A small lawn robot hangs its two rear wheel motors below a plywood deck. This block fills the space between the deck and the forward screw row of the two motor brackets. Datum: middle of the rear axle, x aft, z up.

- Deck underside at z 66. Four 3 mm wood screws come down through it at x -17 and 3, y ±20, and reach 14 mm below it.
- Bracket flanges press up at z 16. Four 2.9 mm tapping screws enter there at x -24, y ±12 and ±28, up to 15 mm deep.
- A second block starts at x 15 and takes the brackets' other screw row, at x 24.
- Room: y ±40, and forward to x -50.
- Loads: 37 N upward from both wheels on a bump; 0.8 N m peak from each motor, either way.
- Outdoors on damp grass. One a year.

The job is to fill 50 mm of height and hold eight screws, and for a single piece sawn pine does both without any tooling. The section is 72 x 50 mm: the height is the gap from flange to deck, and the width keeps the outermost screws' axes 8 mm from the sides.

The grain runs fore and aft, so all the screws enter across it, where they hold better than in end grain. The peak torque of both motors, 1.6 N m over the 48 mm between the brackets' screw rows, pulls with 33 N, or about 8 N on each of four screws.

The pilot holes are 2 mm wide and 17 mm deep, a little deeper than any screw reaches, so the wood doesn't split. Those from above and below lie at different x, and 16 mm of height stays between their ends. The block is 56 mm long at the top, and its front end is cut at a slant that takes 7 mm off the underside.

Bare pine is not fit for damp grass: between 10 and 20% moisture it swells by about 1 mm over the 50 mm of height, which works the screws loose, and kept wet it rots. So the block is drilled first and then gets two coats of exterior varnish all round, the end grain and the mouths of the pilot holes included, and is fitted when they are dry. Varnish slows the damp but doesn't stop it for good, so chipped or worn spots are coated again.

The part in build123d (millimetres):

```python
"""Motor block.

Its origin is at the seam with the second block, halfway up: x 15, z 41 from the middle of the rear axle.
The constants below give places on the robot, from the ground midway between its axles.
Finish: after drilling, two coats of exterior varnish all round, end grain included; not drawn.
"""

from build123d import *

SIDES = (-1, 1)
WOOD_PILOT = 2
WHEELBASE = 202
TYRE_D = 112
AXLE_Z = TYRE_D / 2
BRACKET_T = 2
BRACKET_RISE = 14
BRACKET_SCREW_X, BRACKET_SCREW_Y = 24, (12, 28)
DECK_T = 6
DECK_TOP = 128
DECK_UNDER = DECK_TOP - DECK_T
BLOCK_W, BLOCK_UNDER = 72, AXLE_Z + BRACKET_RISE + BRACKET_T
BLOCK_H = DECK_UNDER - BLOCK_UNDER
BLOCK_FRONT = 60
BLOCK_SEAM = 116
BLOCK_SLANT = 7
BLOCK_SCREWS = [(x, s * 20) for x in (84, 104) for s in SIDES]
FRONT, REAR = -WHEELBASE / 2, WHEELBASE / 2
FLANGE_HOLES = [(e * BRACKET_SCREW_X, s * y) for e in SIDES for s in SIDES for y in BRACKET_SCREW_Y]  # of both brackets, from their axle
BRACKET_SCREWS = [(axle + x, y) for axle in (FRONT, REAR) for x, y in FLANGE_HOLES]
PILOT_DEEP = 17


def section(*points, plane=Plane.XZ):
    """A closed outline; on the XZ plane its points are (x, z)."""
    with BuildSketch(plane) as outline:
        with BuildLine():
            Polyline(*points, close=True)
        make_face()
    return outline.sketch


def block_pilots(top_screws, start, end):
    """Mouths of the pilot holes in a pine block, whose origin is at its seam with the other block."""
    above = [(x - BLOCK_SEAM, y, BLOCK_H / 2) for x, y in top_screws]
    return above + [(x - BLOCK_SEAM, y, -BLOCK_H / 2) for x, y in BRACKET_SCREWS if start < x < end]


MOTOR_BLOCK_PILOTS = block_pilots(BLOCK_SCREWS, BLOCK_FRONT, BLOCK_SEAM)

front = BLOCK_FRONT - BLOCK_SEAM
with BuildPart() as block:
    extrude(section((0, -BLOCK_H / 2), (0, BLOCK_H / 2), (front, BLOCK_H / 2), (front + BLOCK_SLANT, -BLOCK_H / 2)), BLOCK_W / 2, both=True)
    with Locations(*MOTOR_BLOCK_PILOTS):
        Cylinder(WOOD_PILOT / 2, 2 * PILOT_DEEP, mode=Mode.SUBTRACT)

result = block.part
```
